The shoulder of a collaborative robot has a round service opening over its drive electronics, and this lid closes it, 30 a year. The casting offers a flat seat 112 mm across, sunk into its curved skin, with a 94 mm opening and four M3 threads on a 103 mm circle; the skin around it would rise, if carried on, to about 40 mm above the seat, and the lid must continue it smoothly. Cables loop up to 16 mm above the seat inside the opening, the arm may brush against people with up to 140 N, and fitters take the lid off to plug in a joint.

The lid's outside is a piece of the shoulder's double-curved skin. At 30 a year a mould for such a shape wouldn't pay, so it is printed in PA12 powder and painted to match the casting.

It is a shell 3 mm thick, hollow over the 94 mm opening, which leaves the cable loops ample room. Round that hollow stands a solid rim 8.6 mm wide that bears on the seat and takes the four M3 screws.

The screw heads lie deep in 6.2 mm wells, on 2.5 mm of material, so nothing sticks out toward a person. An M3×8 screw then reaches 5.5 mm into the casting.

The lid is 111.2 mm across, 0.4 mm smaller than its seat all round. That takes up the paint and the printing tolerance, and lets the lid slide out. It lies flush and gives fingers no hold, so a fitter draws it out with a suction cup on the middle of its painted skin.

CAD program (CadQuery, mm):

```python
"""Shoulder cover, drawn where it sits in the shoulder: the middle of its seat is at (0, 46, 122), the lid rises from there along +Y, and Z is up."""

import math
import cadquery as cq

CLEARANCE = {2: 2.4, 2.5: 2.9, 3: 3.4, 4: 4.5, 5: 5.5, 6: 6.6, 8: 9}

SEAM = 1  # gap between two links
SHOULDER_H = 122  # of the upper arm's axis and of the seat's middle, over the origin
J2_SEAM = -98
DRAFT = math.tan(math.radians(1.5))
RUN_ON = 6  # a link's body runs so far past a face that is machined
COVER_GAP = 0.4


def oval(row):
    """A section from (u0, v0) to (u1, v1) in the parting plane, half thick to each side. full: 2 is an ellipse, 3 a full one."""
    u0, v0, u1, v1, half, full = row
    middle = cq.Vector(0, (u0 + u1) / 2, (v0 + v1) / 2)
    across = cq.Vector(0, (u1 - u0) / 2, (v1 - v0) / 2)
    lean, sides = across.normalized() * min(DRAFT * half, 0.6 * across.Length), []
    for high in (cq.Vector(half, 0, 0), cq.Vector(-half, 0, 0)):
        fine = []
        for k in range(201):
            c = math.cos(k * math.pi / 200)
            s = math.sin(k * math.pi / 200) ** (2 / full) if 0 < k < 200 else 0
            fine.append(middle + (across - lean * s) * math.copysign(abs(c) ** (2 / full), c) + high * s)
        run = [0]
        for a, b in zip(fine, fine[1:]):
            run.append(run[-1] + (b - a).Length)
        points = [fine[0]]
        for k in range(1, 10):
            s = run[-1] * k / 10
            i = max(j for j in range(200) if run[j] <= s)
            points.append(fine[i] + (fine[i + 1] - fine[i]) * ((s - run[i]) / (run[i + 1] - run[i])))
        points.append(fine[-1])
        ways = [(high * way - lean).normalized() * (run[-1] / 10) for way in (1, -1)]
        sides.append(cq.Edge.makeSpline(points, tangents=ways, parameters=list(range(11)), scale=False))
    return cq.Wire.assembleEdges(sides)


def even(rows, count):
    """Rows at even steps, on curves that pass through the given ones and never overshoot them."""
    steps = [max(math.dist(a[:2], b[:2]), math.dist(a[2:4], b[2:4]), math.hypot(a[0] - b[0], a[4] - b[4])) for a, b in zip(rows, rows[1:])]
    rates = [[(v - u) / h for u, v in zip(a, b)] for a, b, h in zip(rows, rows[1:], steps)]
    slopes = [rates[0], *([2 * p * q / (p + q) if p * q > 0 else 0 for p, q in zip(a, b)] for a, b in zip(rates, rates[1:])), rates[-1]]
    out = []
    for i in range(count):
        s, k = i * sum(steps) / (count - 1), 0
        while k < len(steps) - 1 and s > steps[k]:
            s, k = s - steps[k], k + 1
        t, h = s / steps[k], steps[k]
        out.append([(1 + 2 * t) * (1 - t) ** 2 * a + t * (1 - t) ** 2 * h * p + t * t * (3 - 2 * t) * b + t * t * (t - 1) * h * q for a, b, p, q in zip(rows[k], rows[k + 1], slopes[k], slopes[k + 1])])
    return out


def lofted(rows, wall=0, count=16):
    """A link's outer body, or with a wall the room inside it."""
    inner = []
    for k, row in enumerate(rows):
        before, after = rows[max(k - 1, 0)], rows[min(k + 1, len(rows) - 1)]
        a, b = cq.Vector(row[0], row[1], 0), cq.Vector(row[2], row[3], 0)
        way = (b - a).normalized()
        slant = []
        for i in (0, 2):
            run = cq.Vector(after[i] - before[i], after[i + 1] - before[i + 1], 0).normalized()
            slant.append(max(abs(way.cross(run).z), 0.6))
        a, b = a + way * (wall / slant[0]), b - way * (wall / slant[1])
        inner.append((a.x, a.y, b.x, b.y, row[4] - wall / min(slant), row[5]))
    return cq.Workplane(obj=cq.Solid.makeLoft([oval(row) for row in even(inner, count)]))


COVER_SCREW = 3
COVER_FOOT = 2.5  # under the heads of a cover's screws
SHOULDER_ROWS = [(-61, SEAM - RUN_ON, 61, SEAM - RUN_ON, 61, 2), (-61, 10, 62, 18, 61.5, 2), (-62, 18, 70, 50, 66, 2), (-65, 24, 82, 97, 74, 2.1), (-69, 29, 86, 153, 80, 2.3),
                 (-74, 32, 68, 200, 83, 2.3), (-80, 34, 24, 217, 85, 2.2), (-89, 35, -38, 215, 86, 2.1), (J2_SEAM - RUN_ON, 36, J2_SEAM - RUN_ON, 208, 86, 2)]
SHOULDER_COVER = 112

skin = lofted(SHOULDER_ROWS, count=18)
inner = lofted(SHOULDER_ROWS, 3, count=18)
seat = cq.Plane(origin=(0, 46, SHOULDER_H), xDir=(1, 0, 0), normal=(0, 1, 0))
d = SHOULDER_COVER - 2 * COVER_GAP
screw_r = SHOULDER_COVER / 2 - 4.5

high = 42 + RUN_ON
drum = cq.Workplane(seat).circle(d / 2).extrude(high)
room = cq.Workplane(seat).workplane(offset=-1).circle(screw_r - 4.5).extrude(high + 1).intersect(inner)
holes = cq.Workplane(seat).workplane(offset=-1).polarArray(screw_r, 45, 360, 4).circle(CLEARANCE[COVER_SCREW] / 2).extrude(high + 1)
heads = cq.Workplane(seat).workplane(offset=COVER_FOOT).polarArray(screw_r, 45, 360, 4).circle(6.2 / 2).extrude(high)

result = skin.intersect(drum).cut(room).cut(holes).cut(heads)
```
